- Seals a glass door pane to the steel flange of a vacuum oven, and must come out by hand for cleaning.
- Datum: the flange's front face. A groove in it, 10 mm wide and 6 deep, follows a 372 mm square with 16 mm corner radius on its centreline. The land inside the groove is only 3 mm wide.
- The pane is flat. Light springs, 400 N in all, lay it in a plane 12 mm in front of the flange. From there it can move 3.5 mm inward.
- Full vacuum then adds 14 kN. The metal round the pane must not touch the flange.
- Outside, a sheet edge on a 394 mm square passes round the seal when the door shuts.
- The face is lightly greased. Room temperature to 200 °C, daily.
- One per oven, 600 ovens a year.

The seal has two jobs at very different forces: to start sealing under 400 N, then to carry 14 kN. So it gets a soft lip and a solid bead, moulded as one ring in silicone of about 60 Shore A, which stands the heat.

- **Lip:** 1.4 mm thick, standing about 2.4 mm above the bead, so the glass meets it first. It leans outward, so the air outside presses it onto the glass.
- **Bead:** 12 mm high, about 11 wide just below its rounded top edges. Vacuum loads it with 9.6 N/mm; I expect 1.4 to 2.5 mm of squeeze, within the pane's 3.5.
- **Shoulders:** the bead widens to 14 mm at the flange. They stand on the lands and keep a greased bead from rolling inward.
- **Foot:** 10.8 mm wide, so the groove grips it by 0.4 a side, with rounded lower edges to start it. It is 5 mm deep, 1 less than the groove, as rubber gives way but doesn't shrink. At the groove's full depth its section of 64 mm² would find only 60 in the groove, and would hold the shoulders about 0.4 mm off the lands when cold, and 1.2 at 200 °C, where silicone has swelled by some 13%. At 5 mm it is 53 mm² cold and about 60 hot, which just fills the groove. While there is room below the foot, vacuum can press the bead up to 0.7 mm deeper, 3.2 in all, still within the pane's 3.5.

Compression moulding with a split middle plate forms the undercut behind the lip and keeps flash off the sealing faces.

The part in build123d (millimetres):

```python
"""Door gasket. Its foot is pressed into the flange's groove, and pulls out by hand. The lip is drawn free; it leans outward, so that the air outside presses it onto the glass."""

from build123d import *

BORE = 356
BORE_R = 8
BEAD, BEAD_W, BEAD_H, BEAD_R = 372, 10, 12, 2.5  # silicone, 60 Shore A
BEAD_BASE_W = 14  # its shoulders stand on the flange, so that the air outside can't roll the greased bead inward
SEAL_LIP_T, SEAL_LIP_L, SEAL_LIP_ANGLE, SEAL_LIP_ROOT = 1.4, 7, 55, (4, 8)
GASKET_FOOT, GASKET_GRIP, GASKET_LEAD = 5, 0.4, 1.2  # its foot is wider than the groove by twice the grip, and heat tightens it; it is 1 shallower than the groove, so that it has room to swell and doesn't lift the shoulders
X = Vector(1, 0, 0)
Y = Vector(0, 1, 0)


def corner_r(size):
    """Corner radius of a square that runs parallel to the chamber's bore."""
    return BORE_R + (size - BORE) / 2


with BuildPart() as gasket:
    with BuildSketch(mode=Mode.PRIVATE) as course:
        RectangleRounded(BEAD, BEAD, corner_r(BEAD))
    with BuildSketch(Plane((BEAD / 2, 0, 0), x_dir=X, z_dir=-Y)) as section:
        Polygon((-BEAD_BASE_W / 2, 0), (BEAD_BASE_W / 2, 0), (BEAD_W / 2, BEAD_H), (-BEAD_W / 2, BEAD_H), align=None)
        fillet(section.vertices().group_by(Axis.Y)[-1], BEAD_R)
        with Locations(Location(SEAL_LIP_ROOT, SEAL_LIP_ANGLE)):
            SlotCenterToCenter(2 * SEAL_LIP_L, SEAL_LIP_T)
        Rectangle(BEAD_W + 2 * GASKET_GRIP, GASKET_FOOT, align=(Align.CENTER, Align.MAX))
        fillet(section.vertices().group_by(Axis.Y)[0], GASKET_LEAD)
    sweep(path=course.wire())

result = gasket.part
```
